Cover for the bare part of an arm joint's drive unit on a research robot.

- The unit is an aluminium cylinder of 60 mm. Measure from its output face, back along the axis.
- The next arm link turns with the output and reaches back to 1.5 mm.
- The unit's housing starts at 2.5 mm. A groove 3.25 mm deep runs round it from 11 to 16 mm.
- A metal cup grips the unit from 33 mm on. The smallest cup is 73 mm outside, and the cover shouldn't stand out beyond it.
- The cover guards the housing against knocks when the arm touches furniture. It carries no load from the joint.
- It goes on over the output end before the next link is fitted, and stays on.
- Quantity: 200 a year.

Only knocks matter here, so a plastic sleeve is enough. At 200 a year I print it in PA12 powder and need no mould.

The bore is 60.6 mm. Powder printing holds only about ±0.3 mm here, so a bore drawn at 60.3 mm could come out at 60.0 mm and wouldn't slide on. At 60.6 mm even the tightest sleeve slides over the housing. That leaves 0.15 to 0.45 mm all round, for an adhesive that fills such a gap, on both sides of the housing's groove, so there are no screws to reach into the motor. The sleeve is 30.5 mm long, from the cup's edge to the front of the housing. That covers the whole bare side of the housing and keeps 1 mm from the turning link.

Outside it is 69 mm, inside the cup's 73 mm. The wall is 4.2 mm at the ribs and 3 mm in the grooves between them. There are five broad ribs at 6.1 mm pitch, with sloping sides; their number and depth are a matter of looks.

The part in CadQuery (millimetres):

```python
"""Collar."""

import cadquery as cq

BODY_D, LENGTH = 60, 60
NOSE = 2.5
CUP_GRIP = 27
COLLAR_D, COLLAR_RIBS = 69, 5


def make_collar():
    """The ribbed sleeve round the bare part of the drive unit; z = 0 is the output face, and depths back from it are negative z."""
    r, bore, z0, z1 = COLLAR_D / 2, BODY_D / 2 + 0.3, CUP_GRIP - LENGTH, -NOSE  # the printed bore may come out 0.3 mm smaller across
    step = (z1 - z0) / COLLAR_RIBS
    ribs = [c for k in range(COLLAR_RIBS) for c in ((r - 1.2, z0 + k * step), (r, z0 + k * step + 1), (r, z0 + (k + 1) * step - 1))]
    return (
        cq.Workplane("XZ")
        .polyline([(bore, z0), *ribs, (r - 1.2, z1), (bore, z1)])
        .close()
        .revolve(360, (0, 0), (0, 1))
    )


result = make_collar()
```
